At the right end of a printer's moving beam, one plate must link beam, guide block, belt drive and cable chain. Datum: over the rail's axis, on the beam's centreline, at the beam's underside; x outward, y rearward.

Block: top at z = −10, M4 at ±13 round y = −58. Beam: 40 wide, ends at x = −14, M4 at x = −42 and −22, y = ±12.5. A 15 mm belt runs along the rail at z = −5; its clamp takes M4 at x = ±13, y = −85. A drive shaft stands at x = 26, y = −12.4 in a flanged 16 mm bearing; its housing is screwed from below by M4 at 23 mm in front, behind and outward. The chain's bracket takes M5 at x = 70, y = −53 and −17. Beyond x = 55 keep behind y = −76, above z = −11. Bumpers 3 mm high meet fixed stops, which stand at y = −101 and 89 when the beam is at the front and rear ends of its travel. 200 a year.

The shaft's lower bearing sits in the plate itself, which saves a separate housing and ties the pulley's position to the beam. That calls for a machined part: 10 mm 6061 plate, milled with the underside first. The bearing seat is 16.025, a slip fit for retaining compound, because a press fit would take up so small a bearing's play. A 0.5 mm chamfer leads the bearing in.

The rail belt passes through a groove 17 wide and 7 deep in the underside, leaving 3 mm above it. A tongue 44 wide runs 38 mm under the beam for its screws.

For the chain bracket an ear reaches out to x = 94. It spans y = −62 to −8, which surrounds both M5 threads and stays 14 mm behind the limit. The rest of the front edge runs to y = −95 for the belt clamp, but only as far out as x = 50. The rear edge stops at 82. Bumpers on both ends then touch just beyond the travel.

CAD program (CadQuery, mm):

```python
"""Right end plate. The origin is the middle of the beam's underside, so the rail's axis lies at x = 414."""

import cadquery as cq

BLOCK_HOLES = [(a, b) for a in (-13, 13) for b in (-13, 13)]
LEAD_IN = 0.5
SEAT_688 = 16.025
RAIL_U = 414
PLATE_T = 10
Y_BLOCK_Y, CLAMP_Y, PLATE_FRONT, PLATE_REAR = -58, -85, -95, 82
BEAM_HOLES = [(u, y) for u in (372, 392) for y in (-12.5, 12.5)]
CLAMP_HOLES = (-13, 13)
X_BELT_Y = -12.4
X_DRIVE_U = 440
X_HOUSING_HOLES = [(0, -23), (0, 23), (23, 0)]
Y_LINK_HOLES = [(484, -53), (484, -17)]
EAR = (-62, -8)
CLEAR = {2: 2.4, 3: 3.4, 4: 4.5, 5: 5.5, 6: 6.6}


def about(centre, spots):
    return [(centre[0] + a, centre[1] + b) for a, b in spots]


def make_right_end_plate():
    """Sits on a Y block and carries one end of the beam; the Y belt's lower run passes through its groove."""
    # (x, y, corner radius)
    outline = [(388, PLATE_FRONT, 3), (464, PLATE_FRONT, 5), (464, EAR[0], 6), (508, EAR[0], 5), (508, EAR[1], 5), (470, EAR[1], 6), (470, 20, 6), (440, 40, 8),
               (440, PLATE_REAR, 5), (384, PLATE_REAR, 3), (384, 22, 6), (362, 22, 3), (362, -22, 3), (388, -22, 6)]
    plate = cq.Workplane("XY").polyline([(x, y) for x, y, r in outline]).close().extrude(-PLATE_T)
    for x, y, r in outline:
        plate = plate.edges(cq.selectors.NearestToPointSelector((x, y, -PLATE_T / 2))).fillet(r)

    groove = (
        cq.Workplane("XY")
        .box(17, PLATE_REAR - PLATE_FRONT, PLATE_T - 3, centered=(True, False, False))
        .translate((RAIL_U, PLATE_FRONT, -PLATE_T))
    )
    plate = plate.cut(groove)

    # A 45 degree chamfer at the mouth of the bearing's bore
    plate = (
        plate.pushPoints([(X_DRIVE_U, X_BELT_Y)])
        .hole(SEAT_688)
        .edges(cq.selectors.NearestToPointSelector((X_DRIVE_U, X_BELT_Y, 0)))
        .chamfer(LEAD_IN)
    )

    return (
        plate.pushPoints(about((RAIL_U, Y_BLOCK_Y), BLOCK_HOLES))
        .hole(CLEAR[4])
        .pushPoints(BEAM_HOLES + [(RAIL_U + a, CLAMP_Y) for a in CLAMP_HOLES])
        .hole(4)
        .pushPoints(about((X_DRIVE_U, X_BELT_Y), X_HOUSING_HOLES))
        .hole(CLEAR[4])
        .pushPoints(Y_LINK_HOLES)
        .hole(5)
    )


result = make_right_end_plate()
```
